Owners turn this knob through 300° to set a mower's cutting height, often with wet hands. It drives a sleeve whose top face is the datum. The sleeve has two screw holes for 4 mm screws, 7 mm to each side of the axis, and a 3 mm pin, 2.8 mm high, 8 mm off the axis at right angles to them, inside a 3 mm high rim of 29.8 mm bore. Above it the housing has a bearing of 30.2 to 30.4 mm bore between 3.3 and 11.2 mm, then an O-ring groove 32.8 mm across up to 14 mm, for a ring of 29.5 x 1.8 mm. The knob runs on a scale plate at 17 mm, inside a raised rim of 101.6 mm; the scale's marks lie outside that rim. Under the knob the heads of the plate's two screws stand 2.4 mm above it, between 22 and 27.5 mm from the axis. A 45 mm sticker, 1 mm thick, hides the screws. Forced turning reaches 4 N m. Sun and rain reach it; 30,000 a year.

A wet hand needs shape to push against, so five scallops, up to 11 mm deep, are cut into a dome 100 mm across. At that size 4 N m is 80 N at the rim. The scallops' edges are rounded by 1.5 mm.

ASA keeps its colour outdoors. The dome is a 2.4 mm shell and not a solid lump, which would sink and cool slowly.

A hollow stem, about 30 mm across, reaches down through the bearing and squeezes the O-ring against its groove. Two screws clamp its 3 mm floor to the sleeve. Their grip has to keep the 4 N m off the pin, which is to be tested. A hole for the pin lets the knob go on in one position only, so the index always stands the same way to the sleeve.

The index is a groove, 0.5 mm deep, in one scallop's floor near the marks. A 1 mm recess keeps the sticker flush.

CAD program (CadQuery, mm):

```python
"""Knob. Heights count from the ground: the top face of the sleeve that it drives, the brief's datum, is NUT_TOP, at z = 219. SLEEVE_TOP belongs to another sleeve, inside that one."""

import math
import cadquery as cq

THIN_COVE = 1.2
CLEAR_D = 4.4
KNOB_R, KNOB_FOOT, KNOB_TOP, KNOB_WALL, KNOB_CAP_R, KNOB_CAP_T = 50, 236, 252, 2.4, 22.5, 1
SCALLOPS, SCALLOP_R, SCALLOP_AT, SCALLOP_FLOOR, SCALLOP_PHASE, SCALLOP_BLEND = 5, 20, 50, 240, 3, 1.5
KNOB_STEM_R = 15
KNOB_SCREWS = [(0, -7), (0, 7)]
KNOB_PIN, KNOB_PIN_D = (8, 0), 3  # clocks the knob on the height sleeve
CUT_TRAVEL = 20
SLEEVE_TOP = 196
NUT_TOP = SLEEVE_TOP + CUT_TRAVEL + 3
WALL_SLOPE = 0.04  # the rim's draft, in mm of radius per mm of height


def turned(corners, inset=0):
    """Corners (radius, height) or (radius, height, corner radius), moved inward by inset and revolved about z."""
    profile = cq.Wire.makePolygon([cq.Vector(c[0], c[1]) for c in corners], close=True)
    for x, y, radius in [c for c in corners if len(c) > 2]:
        corner = [v for v in profile.Vertices() if math.hypot(v.X - x, v.Y - y) < 1e-3]
        profile = profile.fillet2D(radius, corner)
    if inset:
        profile = profile.offset2D(-inset)[0]
    return cq.Workplane("XZ").placeSketch(cq.Sketch().face(profile)).revolve(360, (0, 0, 0), (0, 1, 0))


def knob_form(inset, blend):
    """The scalloped dome, moved inward by inset, with the rims of its scallops rounded by blend."""
    # the foot and the axis side start outside by inset, so that they end at KNOB_FOOT and on the axis
    dome = turned([
        (-inset, KNOB_FOOT - inset),
        (KNOB_R + WALL_SLOPE * inset, KNOB_FOOT - inset),
        (KNOB_R - 0.2, KNOB_FOOT + 5, 5),
        (KNOB_R - 6.5, KNOB_TOP - 3, 5),
        (KNOB_CAP_R + 1, KNOB_TOP),
        (-inset, KNOB_TOP),
    ], inset)
    floor = SCALLOP_FLOOR - inset
    scallop = turned([
        (0, floor),
        (SCALLOP_R - 1.5 + inset, floor, 2 + inset),
        (SCALLOP_R + 1 + inset, KNOB_TOP + 3),
        (0, KNOB_TOP + 3),
    ]).val()
    scallops = (
        cq.Workplane("XY")
        .polarArray(SCALLOP_AT, SCALLOP_PHASE, 360, SCALLOPS)
        .eachpoint(lambda loc: scallop.moved(loc))
    )

    def on_rim(edge):
        middle = edge.positionAt(0.5)
        at_floor = abs(middle.z - floor) < 0.01 and math.hypot(middle.x, middle.y) > KNOB_R - 3
        return edge.geomType() == "BSPLINE" or at_floor

    return dome.cut(scallops).edges().filter(on_rim).fillet(blend)


seat, r = KNOB_TOP - KNOB_CAP_T, KNOB_STEM_R

stem = turned([
    (0, NUT_TOP),
    (r - 0.8, NUT_TOP),
    (r - 0.2, NUT_TOP + 0.6),
    (r + 0.1, seat - 2.2, THIN_COVE),
    (KNOB_CAP_R + 2, seat - 2.2),
    (KNOB_CAP_R + 2.2, seat),
    (0, seat),
])
bore = turned([
    (0, NUT_TOP + 3),
    (r - 2.8, NUT_TOP + 3, THIN_COVE),
    (r - 2.5, seat - 0.5),
    (r - 2, seat),
    (KNOB_CAP_R + 0.1, seat),
    (KNOB_CAP_R + 0.2, KNOB_TOP + 1),
    (0, KNOB_TOP + 1),
])
floor_plane = cq.Workplane("XY", origin=(0, 0, NUT_TOP))
screws = floor_plane.pushPoints(KNOB_SCREWS).circle(CLEAR_D / 2).extrude(3)
pin = floor_plane.pushPoints([KNOB_PIN]).circle((KNOB_PIN_D + 0.2) / 2).extrude(3)
# the index that the scale is read by
index = cq.Workplane("XY", origin=(KNOB_R - 9, 0, SCALLOP_FLOOR - 0.5)).box(7, 1.6, 0.5, centered=(False, True, False))

knob = (
    knob_form(0, SCALLOP_BLEND)
    .cut(knob_form(KNOB_WALL, THIN_COVE))
    .union(stem)
    .cut(bore)
    .cut(screws)
    .cut(pin)
    .cut(index)
)

result = knob
```
